At the end of each drone arm a mount has to join the arm tube, a motor hanging below and a speed controller above, and carry the controller's heat away; 2,400 a year are needed. With the origin where the motor's axis meets the tube's axis, x outward and z up, the 22 mm carbon tube ends at x = −36 and has a 3 mm hole in its underside at x = −50; a separate upper clamp half closes over it. The arm's wires leave the tube's end through a rubber grommet, whose neck fills a 17 mm hole round the tube's axis, half in the mount and half in the cover. The motor seats at z = −14 with four M3 screws on a 30 mm circle, a 20 mm pilot and its leads at x = 25, the controller's underside lies at z = −6 with M2.5 screws at y = ±14 and hot transistors at x = 14 to 20, a cover lands at z = 0 with M2.5 screws at (−8, ±24.5), and the rotor gives 48 N of lift and 1.4 N m of torque in heavy spray.

Heat, threads and a clamp in one piece, 2,400 times a year: that is a die casting, in aluminium A380. It is a tray with a 2.5 mm floor and 2 mm walls, which lean 3° to leave the die.

Behind the tray a half-round saddle with 2.5 mm of wall holds the last 24 mm of tube. Lift bends that grip with 48 N × 48 mm = 2.3 N m, shared by four M3 screws. The saddle's flanges stop 0.5 mm below the tube's middle, so the clamp closes on the tube and not on metal. A cast peg enters the tube's hole and keeps the motor upright and at its distance.

Two posts lift the controller 5.5 mm off the floor, room for a thermal pad under the transistors. The heat spreads through the floor to seven short ribs on each flank. Threads are tapped in a jig; the pilot, motor and lead holes are cast. Paint keeps the spray off.

CAD program (build123d, mm):

```python
"""Motor mount."""

import math
from collections import namedtuple
from build123d import *

CUT, ADD = Mode.SUBTRACT, Mode.ADD
PITCH = {2: 0.4, 2.5: 0.45, 3: 0.5, 4: 0.7, 8: 1, 10: 1, 14: 1.5, 28: 2}  # fine pitches from M8 up
CLEAR = {2: 2.4, 2.5: 2.9, 3: 3.4, 4: 4.5}
Bore = namedtuple("Bore", "at along d depth tapped through", defaults=(False, False))
UP, DOWN = (0, 0, 1), (0, 0, -1)


def tan(angle):
    return math.tan(math.radians(angle))


def polar(r, angle):
    return r * math.cos(math.radians(angle)), r * math.sin(math.radians(angle))


def both(half):
    """A list of points or corners on the +y side, closed by its mirror image."""
    return [*half, *[(x, -y, *rest) for x, y, *rest in reversed(half)]]


def oblong(x0, x1, half_width, r):
    return both([(x0, half_width, r), (x1, half_width, r)])


STUB_D = 32
CLAMP_GAP = 0.5
ARM_TUBE_D = 22
POD_BACK, POD_NOSE, POD_HALF, POD_DRAFT = -36, 34, 21, 3
MOUNT_Z, MOUNT_WALL, MOUNT_FLOOR, CLAMP_END, CLAMP_WALL, POD_PORT_D = -14, 2, 2.5, -60, 2.5, 17
CLAMP_SCREWS = both([(-55.5, 15.5), (-42, 15.5)])
CLAMP_EAR_D = 7.6
MOUNT_EAR_H = 7
CAP_SCREWS = both([(-8, 24.5)])
PEG_X = -50
PEG_D = 3
POD_RIBS, POD_RIB_W, POD_RIB_OUT, POD_RIB_H = (-29, -24.5, -20, -15.5, -0.5, 4, 8.5), 2, 2.2, 12  # cooling ribs; the cap's continue them
ESC_Z, ESC_HOLES = -6, both([(0, 14)])
MOTOR_PILOT_D = 20
MOTOR_SCREWS = [polar(15, 45 + 90 * k) for k in range(4)]  # 4 x M3 on a 30 mm circle
LEAD_X = 25
VENT_D = 9.5


def outline(corners, z=0, inset=0):
    """The face inside clockwise corners (x, y, radius) at height z, drawn in by inset."""
    points, arcs = [Vector(x, y, z) for x, y, _ in corners], []
    for k, point in enumerate(points):
        come, go = (point - points[k - 1]).normalized(), (points[(k + 1) % len(points)] - point).normalized()
        first, second = come.cross(Vector(UP)), go.cross(Vector(UP))
        convex = 1 if come.cross(go).Z < 0 else -1
        r = convex * max(corners[k][2] - convex * inset, 0.5)
        centre = point + (first + second) * ((inset + r) / (1 + first.dot(second)))
        arcs.append([centre - way * r for way in (first, (first + second).normalized(), second)])
    edges = [e for k, arc in enumerate(arcs) for e in (Edge.make_line(arcs[k - 1][2], arc[0]), Edge.make_three_point_arc(*arc))]
    return Face(Wire(edges))


def drafted(face, rise, angle):
    """A level face extruded up or down, with its sides leaning in by the angle."""
    prism = Solid.extrude(face, (0, 0, rise))
    sides = [f for f in prism.faces() if abs(f.normal_at().Z) < 0.5]
    return prism.draft(sides, Plane(face.center(), z_dir=(0, 0, rise)), angle) if angle else prism


def skin(plan, levels, mode=ADD):
    """A body on one plan, through levels (z, inset)."""
    for pair in zip(levels, levels[1:]):
        (z0, wide), (z1, narrow) = sorted(pair, key=lambda level: level[1])
        add(drafted(outline(plan, z0, wide), z1 - z0, math.degrees(math.atan2(narrow - wide, abs(z1 - z0)))), mode=mode)


def blend(body, radius, *levels):
    """Rounds the edges that lie at these heights."""
    fillet([edge for edge in body.edges() if any(abs(edge.center().Z - z) < 0.01 for z in levels)], radius)


def pegs(points, z0, z1, d, draft=0, mode=ADD, at=Location()):
    """Round bosses or holes, d across at z0 and narrowing toward z1."""
    high, toward = abs(z1 - z0), UP if z1 > z0 else DOWN
    bases = [Plane((x, y, z0), x_dir=(1, 0, 0), z_dir=toward) for x, y in points]
    add([at * (Solid.make_cone(d / 2, d / 2 - high * tan(draft), high, base) if draft else Solid.make_cylinder(d / 2, high, base))
         for base in bases], mode=mode)


def peg(z0, z1, d, draft=0, mode=ADD, at=Location()):
    pegs([(0, 0)], z0, z1, d, draft, mode, at)


def slab(xs, ys, zs, draft=0, mode=ADD, at=Location()):
    """A rib, pad or window between pairs of limits (a single number: so far to each side), narrowing from the first z to the second."""
    (x0, x1), (y0, y1), (z0, z1) = [v if isinstance(v, tuple) else (-v, v) for v in (xs, ys, zs)]
    foot = Face(Wire.make_polygon([(x0, y0, z0), (x1, y0, z0), (x1, y1, z0), (x0, y1, z0)]))
    rib = drafted(foot, z1 - z0, draft)
    add([place * rib for place in (at if isinstance(at, list) else [at])], mode=mode)


def drill_of(bore):
    """Diameter and full-size depth of the drill for a bore: a blind thread is drilled three pitches deeper."""
    if not bore.tapped:
        return bore.d, bore.depth
    return round(bore.d - PITCH[bore.d], 2), bore.depth + (0 if bore.through else 3 * PITCH[bore.d])


def drilled(bores):
    for bore in bores:
        mouth = Location(Plane(bore.at, z_dir=bore.along))
        peg(0, bore.depth, bore.d, mode=CUT, at=mouth)
        if not bore.through:
            d, depth = drill_of(bore)
            peg(0, depth, d, mode=CUT, at=mouth)
            add(mouth * Pos(Z=depth) * Solid.make_cone(d / 2, 0, d / 2 / tan(59)), mode=CUT)


def pod_plan(back=POD_BACK):
    return both([(back, POD_HALF, 6), (14, POD_HALF, 20), (POD_NOSE, 15, 5)])


ALONG_X = Location(Plane.YZ)
SIDES = [Rot(Z=180), Rot(Z=0)]


def saddle(side, end, ear_height):
    """Half a sleeve round the arm tube with its two screw flanges, drawn back from its middle by the clamping gap."""
    with BuildSketch(Plane.YZ.offset(CLAMP_END)) as half:
        Circle(ARM_TUBE_D / 2 + CLAMP_WALL)
        with Locations((0, side * (CLAMP_GAP + STUB_D / 2))):
            Rectangle(STUB_D, STUB_D, mode=Mode.INTERSECT)
    with BuildPart() as sleeve:
        extrude(half.sketch, end - CLAMP_END, dir=(1, 0, 0))
        slab((CLAMP_END, end), STUB_D, (0, side * STUB_D), 1.5, Mode.INTERSECT)
    add(sleeve.part)
    (x0, y), (x1, _), r = *CLAMP_SCREWS[:2], CLAMP_EAR_D / 2
    skin(oblong(x0 - r, x1 + r, y + r, r), [(side * CLAMP_GAP, 0), (side * (CLAMP_GAP + ear_height), ear_height * tan(2))])


def mount_room():
    floor = MOUNT_Z + MOUNT_FLOOR
    with BuildPart() as room:
        skin(pod_plan(), [(0, MOUNT_WALL), (floor, MOUNT_WALL - floor * tan(POD_DRAFT))])
        blend(room, 1, floor)
        pegs(ESC_HOLES, ESC_Z, MOUNT_Z, 6, -3, CUT)
        peg(CLAMP_END, POD_BACK, ARM_TUBE_D, at=ALONG_X)
        slab((CLAMP_END - 2, POD_BACK), POD_HALF, (0, -CLAMP_GAP))
        peg(POD_BACK, POD_BACK + 5, POD_PORT_D, at=ALONG_X)
        pegs([(PEG_X, 0)], 1.2 - ARM_TUBE_D / 2, MOUNT_Z, PEG_D - 0.2, -3, CUT)
    return room.part


MOUNT_BORES = [*[Bore((x, y, -CLAMP_GAP), DOWN, 3, MOUNT_EAR_H, True, True) for x, y in CLAMP_SCREWS],
               *[Bore((x, y, 0), DOWN, 2.5, 5.5, True, True) for x, y in CAP_SCREWS],
               *[Bore((x, y, ESC_Z), DOWN, 2.5, ESC_Z - MOUNT_Z, True, True) for x, y in ESC_HOLES]]


def cap_ears(z1, draft):
    for x, y in CAP_SCREWS:
        low, high = sorted((y + math.copysign(3.6, y), y - math.copysign(8, y)))
        ear = [(x - 3.6, high, 3.3), (x + 3.6, high, 3.3), (x + 3.6, low, 3.3), (x - 3.6, low, 3.3)]
        skin(ear, [(0, 0), (z1, abs(z1) * tan(draft))])


def pod_ribs(side):
    ribs = [Pos(x, 0) * turn for x in POD_RIBS for turn in SIDES]
    slab(POD_RIB_W / 2, (POD_HALF - 1.5, POD_HALF + POD_RIB_OUT), (0, side * POD_RIB_H), 2, at=ribs)


bores = MOUNT_BORES

with BuildPart() as mount:
    skin(pod_plan(), [(0, 0), (MOUNT_Z, -MOUNT_Z * tan(POD_DRAFT))])
    saddle(-1, POD_BACK + 1.5, MOUNT_EAR_H)
    cap_ears(-5.5, 3)
    pod_ribs(-1)
    add(mount_room(), mode=CUT)
    for points, d in (([(0, 0)], MOTOR_PILOT_D), (MOTOR_SCREWS, CLEAR[3]), ([(LEAD_X, 0)], VENT_D)):
        pegs(points, MOUNT_Z + MOUNT_FLOOR, MOUNT_Z, d, -3, CUT)
    drilled(bores)

result = mount.part
```
